- Leads hot refrigerant (R134a) from a small compressor to the condenser coil of an air dryer.
- Datum: bottom of the compressor's outlet socket, which opens upward; x right, y to the rear, z up.
- The coil's socket ends at x 117, y 106, z 55.5; the line enters it toward the rear. Both sockets take 7.94 mm tube, 8 deep.
- A 4.76 mm branch rises from the line at x 117, y 72 to a valve above. A saddle fitting 16 long is brazed over the joint.
- The compressor stands on rubber, sways about 1 mm and runs at 48 Hz. The coil is fixed.
- The case lid is at z 280, the right wall at x 145.
- Up to 20 bar, hot. 400 a year.

Pressure is easy here: at 20 bar a 0.7 mm wall sees 2.0 x 6.54 / (2 x 0.7) = 9 MPa. Vibration is what breaks such lines. The shortest way would rise only 55 mm from the compressor, and for a given sway the bending stress grows as the legs get shorter, with the square of their length.

So the line makes a loop. It climbs to 238 mm, crosses 117 mm to the right, drops 182 mm, and runs back into the coil. I estimate under 25 MPa for 1 mm of sway, still to be tested.

It is one piece of 7.94 mm copper tube, which brazes straight into both sockets. Its three bends share a 20 mm radius, so one bending tool does them all. The 4.8 mm branch hole is drilled in the top of the last run, 34 mm from the fixed end, where the line moves least.

CAD program (FreeCAD, mm):

```python
"""Hot gas line."""

import math
import FreeCAD as App
import Part
from FreeCAD import Vector

DRYER_FLOOR_Z = 658
COIL_X = 1701
COIL_Z = 815
COIL_ROWS = 12
COIL_PITCH = 25
COPPER_D = 7.94
COPPER_BORE = 6.54
COPPER_BEND = 20
BELL_Y = -92
SOCKET_DEPTH = 8
HERMETIC_AT = (1584, -190)
HERMETIC_H = 212
HERMETIC_MOUNT_H = 20
BYPASS_Y = -118
BRANCH_D = 4.76
HOT_LOOP_Z = 1135


def rounded_path(points, radius):
    """Lines from point to point, with an arc at each corner."""
    edges, end = [], points[0]
    for before, p, after in zip(points, points[1:], points[2:]):
        back, on = (before - p).normalize(), (after - p).normalize()
        half = back.getAngle(on) / 2
        leg = radius / math.tan(half)
        start = p + back * leg
        middle = p + (back + on).normalize() * (radius / math.sin(half) - radius)
        edges.append(Part.makeLine(end, start))
        end = p + on * leg
        edges.append(Part.Arc(start, middle, end).toShape())
    edges.append(Part.makeLine(end, points[-1]))
    return Part.Wire(edges)


def bent_tube(points, d, bore, radius):
    """Sweeps a tube from corner to corner, with one bend radius."""
    path = rounded_path(points, radius)
    outside, inside = [
        path.makePipeShell([Part.Wire(Part.makeCircle(size / 2, points[0], points[1] - points[0]))], True, False)
        for size in (d, bore)
    ]
    return outside.cut(inside)


def make_tube(points, d, bore, radius):
    """A bent tube or hose, with its origin at the first point."""
    return bent_tube([p - points[0] for p in points], d, bore, radius)


IN_BELL = BELL_Y + SOCKET_DEPTH
TOP_ROW = COIL_Z + (COIL_ROWS - 1) / 2 * COIL_PITCH
HERMETIC_Z = DRYER_FLOOR_Z + HERMETIC_MOUNT_H

points = [
    Vector(*HERMETIC_AT, HERMETIC_Z + HERMETIC_H + 15 - SOCKET_DEPTH),
    Vector(*HERMETIC_AT, HOT_LOOP_Z),
    Vector(COIL_X, HERMETIC_AT[1], HOT_LOOP_Z),
    Vector(COIL_X, HERMETIC_AT[1], TOP_ROW),
    Vector(COIL_X, IN_BELL, TOP_ROW),
]
line = make_tube(points, COPPER_D, COPPER_BORE, COPPER_BEND)

# The bypass branch's hole goes through the top wall only
branch = Vector(COIL_X, BYPASS_Y, TOP_ROW) - points[0]
hole = Part.makeCylinder(round(BRANCH_D, 1) / 2, COPPER_D, branch + Vector(0, 0, COPPER_D / 2 - 2))

result = line.cut(hole)
Part.show(result)
```
